An idler in a micro servo takes the drive from the motor's pinion and passes it on, with a reduction of 4.2:1 at each mesh. z = 0 is the boss it runs on; millimetres.

- It turns free on a fixed steel pin of 0.7 diameter.
- Driver: 10 teeth, module 0.15, 20°, profile shift 0.55, tip radius 0.96; axis 4 away; teeth from z = -0.05 to 0.95.
- Driven wheel: 42 teeth, module 0.15, 20°, no shift, tip radius 3.34; axis 4 away on the opposite side; face from z = 0.8 to 1.4.
- Another gear on the same pin rests on this one at z = 1.6.
- Walls leave a radius of 3.54.
- Torque 0.65 mN m at stall, speed up to about 8,000 rpm, both directions.
- Greased for life. 200,000 a year at low cost, so no work after forming.

The two ratios give a 42-tooth wheel and a 10-tooth pinion, both at module 0.15. I mould them as one PA6 piece, with the bore formed by a through pin, so the gear is finished when it leaves the mould.

The wheel is 0.6 mm thick and stays 0.2 mm under the driven wheel, which overlaps it. The pinion runs on up to z = 1.6. It covers the driven wheel's face with 0.2 mm at each end, and its top carries the next gear.

At stall the pinion's teeth carry 0.65 / 0.77 = 0.84 N. The root radius is 0.62 mm and the bore 0.72 mm across, which leaves 0.26 mm of wall and 0.02 mm of running play.

Three pin gates at 2.3 mm radius fill the wheel evenly, so that it stays round. They lie in dimples 0.1 mm deep, so their stubs don't rub on anything below.

The model, in CadQuery:

```python
"""Compound gear. The first gear, on the pin; the third gear rests on it"""

from math import acos, cos, degrees, pi, radians, sin, tan
import cadquery as cq

FINE_LEAD_IN = 0.15
LEAD_ANGLE = 30
CENTRES = 4
PIN_D = 0.7
RUN = 0.02
CLEAR = 0.2
CRUSH = 0.045
# Teeth: module, count, pressure angle, shift, tip
FINE_PINION, FINE_WHEEL = (0.15, 10, 20, 0.55, 0.96), (0.15, 42, 20, 0, 3.34)
TIP_CLEAR = 0.04
FINE_FACE = 0.6
FIRST_Z = 10.25
SECOND_Z = FIRST_Z + FINE_FACE + CLEAR
THIRD_Z = SECOND_Z + FINE_FACE + CLEAR
WHEEL_GATES, WHEEL_GATE_R, WHEEL_GATE_D, WHEEL_DIMPLE_D, WHEEL_DIMPLE_DEPTH = 3, 2.3, 0.4, 0.9, 0.1


def polar(r, angle):
    return r * cos(radians(angle)), r * sin(radians(angle))


def involute_teeth(gear, mate):
    """A spur gear's outline, with a tooth on +x and round roots that clear the tips of its mate."""
    module, count, pressure_angle, shift, tip = gear
    mate_tip = mate[-1]
    pitch = module * count / 2
    base = pitch * cos(radians(pressure_angle))
    root = CENTRES - mate_tip - TIP_CLEAR
    fillet_top = root + 0.35 * module
    start = max(base, fillet_top)

    def half_tooth(r):
        def involute(radius):
            return tan(acos(base / radius)) - acos(base / radius)

        return degrees((pi / 2 + 2 * shift * tan(radians(pressure_angle))) / count + involute(pitch) - involute(r))

    radii = [start + (tip - start) * f for f in (0, 0.15, 0.4, 0.7, 1)]
    step, foot = 360 / count, half_tooth(start)
    teeth = cq.Workplane("XY").moveTo(*polar(fillet_top, -foot))
    for k in range(count):
        middle = k * step
        rising = [polar(r, middle - half_tooth(r)) for r in radii]
        falling = [polar(r, middle + half_tooth(r)) for r in reversed(radii)]
        if fillet_top < base:
            teeth = teeth.lineTo(*rising[0])
        teeth = (
            teeth.spline(rising[1:], includeCurrent=True)
            .threePointArc(polar(tip, middle), falling[0])
            .spline(falling[1:], includeCurrent=True)
        )
        if fillet_top < base:
            teeth = teeth.lineTo(*polar(fillet_top, middle + foot))
        teeth = teeth.threePointArc(polar(root, middle + step / 2), polar(fillet_top, middle + step - foot))
    return teeth.close()


def lead_in(d, depth):
    """The chamfer at the mouth of a hole of d that runs along +z. The cone's narrow end lies inside the hole and cuts nothing."""
    slope = tan(radians(LEAD_ANGLE))
    return cq.Solid.makeCone(d / 2 + depth * slope, d / 2 - 2 * CRUSH, depth + 2 * CRUSH / slope)


def gate_dimple(d, depth, stub):
    """The dimple of the underside around a gate's stub."""
    return cq.Solid.makeCone(d / 2, d / 2 - depth, depth).cut(cq.Solid.makeCylinder(stub / 2, depth))


def wheel_and_pinion(wheel, face, pinion, height, shaft):
    """A wheel with a pinion on top, which runs free on its shaft. The bore is moulded, and the gates lie in dimples of the web."""
    dimple = gate_dimple(WHEEL_DIMPLE_D, WHEEL_DIMPLE_DEPTH, WHEEL_GATE_D)
    dimples = (
        cq.Workplane("XY")
        .polarArray(WHEEL_GATE_R, 0, 360, WHEEL_GATES)
        .eachpoint(lambda location: dimple.moved(location))
    )
    return (
        wheel.extrude(face)
        .union(pinion.extrude(height - face).translate((0, 0, face)))
        .cut(cq.Workplane("XY").circle((shaft + RUN) / 2).extrude(height))
        .cut(cq.Workplane(obj=lead_in(shaft + RUN, FINE_LEAD_IN)))
        .cut(dimples)
    )


wheel, pinion = involute_teeth(FINE_WHEEL, FINE_PINION), involute_teeth(FINE_PINION, FINE_WHEEL)

result = wheel_and_pinion(wheel, FINE_FACE, pinion, THIRD_Z - FIRST_Z, PIN_D)
```
